Background: a steel saw stand has pads at three places, one used when it is open and two when it is parked, each under a 32 mm round tube that runs level, its axis 47 mm above the floor. One pad design serves all three.

- Carry 620 N without marking a floor or slipping on it.
- Stay square to the tube and not twist round its fastener.
- At two places an M8 fastener passes down through the tube's middle and the pad. From below it takes a 16 mm washer and a lock nut 9.2 mm high, and its end comes to 4.6 mm above the floor. At the third, a bolt comes up from below, its head 5.3 mm high on the same washer. No steel may touch the floor.
- Stand on wet concrete, mud and frost.
- 45,000 a year.

Grip and a little give call for natural rubber, compression moulded. The pad is a 35 mm round block with a 32 mm saddle across its top. The saddle's floor is 31 mm above the ground and its flanks rise to 39 mm, so they hug the tube for 8 mm and keep the pad from twisting.

From below, a 20 mm recess goes 20 mm deep. Washer and nut sit inside it with almost 11 mm left under the tightened nut. The fastener's end is 9.6 mm up as long as the pad is unloaded, provided that it is 5 mm shorter than the one in the brief, as asked for below. The recess also cores out the thick middle, which would cure slowly. Between its floor and the saddle 11 mm of rubber remains, with an 8.5 mm hole, and this is what the fastener clamps.

The outer edge is rounded by 2 mm. The flat ring that meets the floor has about 420 mm², so 620 N presses it with 1.5 MPa. The recess widens slightly toward the floor to leave the mould.

A fastener that ends 4.6 mm up does not stay clear under load. The wall round the recess has about 640 mm² and is 20 mm tall. In rubber of 60 Shore A, with a modulus of about 3.6 MPa, 620 N shortens it by 620 / 640 / 3.6 × 20 = 5.4 mm. The 11 mm of rubber above the recess, with about 900 mm², gives another 620 / 900 / 3.6 × 11 = 2.1 mm. The fastener hangs from the tube and sinks the whole 7.5 mm with it, so at the two parking places it would be 2.9 mm too long. The frame's designer is therefore asked for fasteners 5 mm shorter there, M8 x 55 instead of M8 x 60. Their ends then stand 9.6 mm up, and about 2 mm is left under load. Until they are changed, steel meets the floor there under the full 620 N, so the pad must not be used with the longer ones. The nut is tightened until one thread shows below it, which squeezes the 11 mm of rubber by just under 2 mm. The bolt head at the third place is 13 mm up and stays clear.

The model, in CadQuery:

```python
"""Pad."""

from math import radians, tan
import cadquery as cq

TUBE = 32
DRAFT = 1
PIVOT_HOLE = 8.5
FOOT_Z = 47
PAD_D = 35
PAD_H = 39
PAD_RECESS = (20, 20)


def lean(depth, draft=DRAFT):
    """What a moulded wall leans over this depth."""
    return depth * tan(radians(draft))


def rubber_foot(d, height, recess, rounding=2):
    r, bore, (recess_d, depth) = d / 2, PIVOT_HOLE / 2, recess
    return (
        cq.Workplane("XZ")
        .moveTo(recess_d / 2 + lean(depth), 0)
        .lineTo(r - rounding, 0)
        .tangentArcPoint((rounding, rounding))
        .lineTo(r, height)
        .lineTo(bore, height)
        .lineTo(bore, depth)
        .lineTo(recess_d / 2, depth)
        .close()
        .revolve(360, (0, 0, 0), (0, 1, 0))
    )


tube = cq.Workplane("YZ", origin=(0, 0, FOOT_Z)).circle(TUBE / 2).extrude(PAD_D, both=True)

result = rubber_foot(PAD_D, PAD_H, PAD_RECESS).cut(tube)
```
